Two fans over a conveyor's exit sit in a housing between two uprights. Design the one on the far side. Datum: midway between its two foot screws, on the face against the rail; height runs along the upright.
- The foot screws are M6, level with each other and 68.2 mm apart in the rail. The upright leans 4.5° toward the exit.
- It must slide down by 282 mm, guided and stopped by these screws, and clamp anywhere between.
- The housing pivots on an M6 screw 457 mm up and 34 mm toward the infeed. A second M6 screw, 72 mm from the pivot on its exit side, clamps it at any tilt from level to 20°. In the upright's own axes its direction from the pivot slopes down by 40.5° when the housing is level, and by 20.5° at full tilt.
- The inner face must stay flat; there is free space outside.
- The whole bridge weighs about 100 N.
- 300 a year.

Weight is slight, at 50 N a side. What matters is that a tall thin plate doesn't sway across the belt. I take S355 of 2.5 mm, 134 mm wide, and fold a rib 25 mm deep outward along each edge. The inner face stays flat against rail and housing. The ribs run from the foot up to 326 mm, with relief cuts where they end.

Two slots 7 mm wide, 34 mm either side of the middle, take the foot screws. Because the upright leans while the screws are level, one screw sits 5.4 mm higher along the upright than the other. The slots are 293 mm long to include that, and their ends stop the slide after 282 mm.

At the top a 6.3 mm hole takes the pivot. Round it runs an arc slot of 72 mm radius, whose ends limit the tilt to 20°. It is laser cut, bent and powder coated.

CAD program (OpenSCAD, mm):

```openscad
// Far upright.

$fn = 96;

SIDES = [-1, 1];
SLOT_W = 7;
BRIDGE_LEAN = 4.5;
BRIDGE_DROP = 282;
UPRIGHT_W = 134;
UPRIGHT_FOOT = 18;
UPRIGHT_TOP = 472;
UPRIGHT_RIB = 25;
UPRIGHT_RIB_TOP = 326;
UPRIGHT_SLOT = 34;
UPRIGHT = 2.5;
UPRIGHT_RELIEF = 10;
PIVOT_H = 457;
TILT = 20;
TILT_ARM = 51;

t = UPRIGHT;
half = UPRIGHT_W / 2;
top_corner = 8;
rib_corner = 10;
eps = 0.01;

function arc(centre, r, from, to, steps = 48) =
    [for (i = [0 : steps])
        let (a = from + (to - from) * i / steps)
        centre + r * [cos(a), sin(a)]];

// A slot along x, centred, with round ends.
module slot(length, width) {
    hull()
        for (s = SIDES)
            translate([s * (length - width) / 2, 0])
                circle(d = width);
}

// A slot of round ends along an arc.
module arc_slot(centre, r, from, to, width) {
    w = width / 2;
    polygon(concat(
        arc(centre, r + w, from, to),
        arc(centre + r * [cos(to), sin(to)], w, to, to + 180),
        arc(centre, r - w, to, from),
        arc(centre + r * [cos(from), sin(from)], w, from + 180, from + 360)
    ));
}

// The flat, seen along y: x across, z up.
module flat() {
    skew = UPRIGHT_SLOT * tan(BRIDGE_LEAN);
    low = -skew - 3;
    high = skew + 3 + BRIDGE_DROP;  // the slots' ends stop on the M6 screws
    radius = TILT_ARM * sqrt(2);
    play = (SLOT_W - 6) / 2 / radius * 180 / PI;
    start = 225 - TILT - BRIDGE_LEAN + play;

    difference() {
        union() {
            hull() {
                translate([-half, UPRIGHT_RIB_TOP + t])
                    square([UPRIGHT_W, 1]);
                for (s = SIDES)
                    translate([s * (half - top_corner), UPRIGHT_TOP - top_corner])
                        circle(top_corner);
            }
            translate([2 * t - half, -UPRIGHT_FOOT])
                square([UPRIGHT_W - 4 * t, UPRIGHT_FOOT + UPRIGHT_RIB_TOP + t]);
        }
        for (s = SIDES) {
            translate([s * half, UPRIGHT_RIB_TOP + t / 2])
                slot(2 * UPRIGHT_RELIEF, t);
            translate([s * UPRIGHT_SLOT, (low + high) / 2])
                rotate(90)
                    slot(high - low, SLOT_W);
        }
        translate([UPRIGHT_SLOT, PIVOT_H])
            circle(3.15);
        arc_slot([UPRIGHT_SLOT, PIVOT_H], radius, start, start + TILT - 2 * play, SLOT_W);
    }
}

// The rib at +x, folded square toward +y with inside radius t.
module rib() {
    edge = half - 2 * t;
    length = UPRIGHT_FOOT + UPRIGHT_RIB_TOP;

    intersection() {
        translate([0, 0, -UPRIGHT_FOOT])
            linear_extrude(length)
                polygon(concat(
                    [[edge - eps, 0]],
                    arc([edge, 2 * t], 2 * t, -90, 0, 24),
                    [[half, UPRIGHT_RIB], [half - t, UPRIGHT_RIB]],
                    arc([edge, 2 * t], t, 0, -90, 24),
                    [[edge - eps, t]]
                ));
        rotate([90, 0, 90])
            linear_extrude(half + 1)
                hull() {
                    translate([-1, -UPRIGHT_FOOT])
                        square([2, length]);
                    for (z = [-UPRIGHT_FOOT + rib_corner, UPRIGHT_RIB_TOP - rib_corner])
                        translate([UPRIGHT_RIB - rib_corner, z])
                            circle(rib_corner);
                }
    }
}

// Origin: on the inner face, between the foot screws. Its ribs stand toward +y.
module far_upright() {
    translate([0, t, 0])
        rotate([90, 0, 0])
            linear_extrude(t)
                flat();
    rib();
    mirror([1, 0, 0])
        rib();
}

far_upright();
```
